Two of a robot's joints each have a motor standing 123 mm beside the reducer. The gear wanted here sits on the reducer's input shaft and is driven by the motor's pinion: module 2, 20° pressure angle, 28 teeth.

From the shaft's seating shoulder, which is 114 mm across, an 85.9 mm spigot rises at least 6 mm, with six M6 threads round it on a 98 mm circle. The pinion's teeth reach from 2 mm below the shoulder to 22 mm above it. The housing leaves a space 202 mm across and 23 mm high above the shoulder, screws included.

The gear runs in oil at up to 1,200 rpm and carries 60 Nm at peak, reversing constantly. Play at the teeth shows at the tool, so it must stay under 0.1 mm. With two in every robot, 2,000 are needed a year.

A centre distance of 123 mm at module 2 means 123 teeth in all, so this gear has 95 and measures 194 mm over its tips. That leaves 4 mm to the housing.

At peak the teeth carry 60/0.095 = 630 N. Over a 20 mm face that is about 36 MPa at the root, so strength is no problem and wear decides. The gear is 42CrMo4, hobbed and then induction-hardened at the teeth. Each tooth is cut 0.04 mm thin, for 0.08 mm of play with a matched pinion.

The 20 mm face lies inside the pinion's 24 mm, so small errors in height don't matter. Inside 116 mm diameter the web is only 14 mm thick. The M6 heads then finish level with the teeth, which keeps the whole gear inside the 23 mm space. The ground bore centres it on the spigot, and the screws' grip carries the torque.

A plain 86 mm bore would be too loose for this. On the 85.9 mm spigot the gear could sit 0.05 mm off centre, and the play would then reach 0.08 + 2 × 0.05 × tan 20° = 0.116 mm, over the 0.1 mm allowed. So the bore is ground to 85.91 to 85.93 mm, which holds the gear within 0.015 mm of centre and the play to 0.08 + 2 × 0.015 × tan 20° = 0.091 mm.

CAD program (CadQuery, mm):

```python
"""Centre gear."""

import math
import cadquery as cq

CLEARANCE = {3: 3.4, 4: 4.5, 5: 5.5, 6: 6.6, 8: 9.0, 10: 11.0, 20: 22.0}  # ISO 273 medium


def polar(radius, angle):
    return radius * math.cos(math.radians(angle)), radius * math.sin(math.radians(angle))


def ring(radius, count, start=0):
    return [polar(radius, start + 360 * k / count) for k in range(count)]


class Gear:
    def __init__(self, module, teeth, width, backlash):
        self.module = module
        self.teeth = teeth
        self.width = width
        self.backlash = backlash  # off each tooth

    @property
    def pitch_r(self):
        return self.module * self.teeth / 2

    @property
    def tip_r(self):
        return self.pitch_r + self.module


CENTRE_GEAR = Gear(2, 95, 20, 0.04)
CENTRE_GEAR_BORE = 85.92  # ground to 85.91 to 85.93, to centre the gear on its 85.9 spigot
BOLT_SPOTS = ring(49, 6)
BOLT_SIZE = 6
BOLT_GRIP = 14  # from where the pieces meet to the heads' seat
CENTRE_GEAR_WEB = 116
EASE = 0.5  # chamfers, and the fillet at the foot of the recess


def flank(gear, radius):
    """Half the angle that an involute tooth takes up at that radius."""
    pitch, pressure = gear.pitch_r, math.radians(20)
    here = math.acos(min(pitch * math.cos(pressure) / radius, 1))
    return (math.pi * gear.module / 2 - gear.backlash) / (2 * pitch) + math.tan(pressure) - pressure - math.tan(here) + here


FLANK_STEPS = (-0.8, -0.4, 0, 0.5, 1)  # modules over the pitch line at which a flank is plotted


def teeth(gear):
    """The outline of a spur gear, with a tooth on +X."""
    radii = [gear.pitch_r + k * gear.module for k in (-1.25, *FLANK_STEPS)]
    outline = cq.Workplane("XY")
    for k in range(gear.teeth):
        middle = 360 * k / gear.teeth
        rise = [polar(r, middle - math.degrees(flank(gear, r))) for r in radii]
        fall = [polar(r, middle + math.degrees(flank(gear, r))) for r in reversed(radii)]
        outline = outline.lineTo(*rise[0]) if k else outline.moveTo(*rise[0])
        outline = (
            outline.spline(rise[1:], includeCurrent=True)
            .lineTo(*fall[0])
            .spline(fall[1:], includeCurrent=True)
        )
    return outline.close()


bore_r = CENTRE_GEAR_BORE / 2
web_r = CENTRE_GEAR_WEB / 2
tip_r = CENTRE_GEAR.tip_r
width = CENTRE_GEAR.width

# The blank stands proud of the tips; its conical rims chamfer the teeth
blank = (
    cq.Workplane("XZ")
    .moveTo(bore_r + EASE, 0)
    .lineTo(tip_r - EASE, 0)
    .lineTo(tip_r + EASE, 2 * EASE)
    .lineTo(tip_r + EASE, width - 2 * EASE)
    .lineTo(tip_r - EASE, width)
    .lineTo(web_r + EASE, width)
    .lineTo(web_r, width - EASE)
    .lineTo(web_r, BOLT_GRIP + EASE)
    .tangentArcPoint((web_r - EASE, BOLT_GRIP), relative=False)
    .lineTo(bore_r + EASE, BOLT_GRIP)
    .lineTo(bore_r, BOLT_GRIP - EASE)
    .lineTo(bore_r, EASE)
    .close()
    .revolve(360, (0, 0), (0, 1))
)

bolt_holes = (
    cq.Workplane("XY")
    .pushPoints(BOLT_SPOTS)
    .circle(CLEARANCE[BOLT_SIZE] / 2)
    .extrude(BOLT_GRIP)
)

result = teeth(CENTRE_GEAR).extrude(width).intersect(blank).cut(bolt_holes)
```
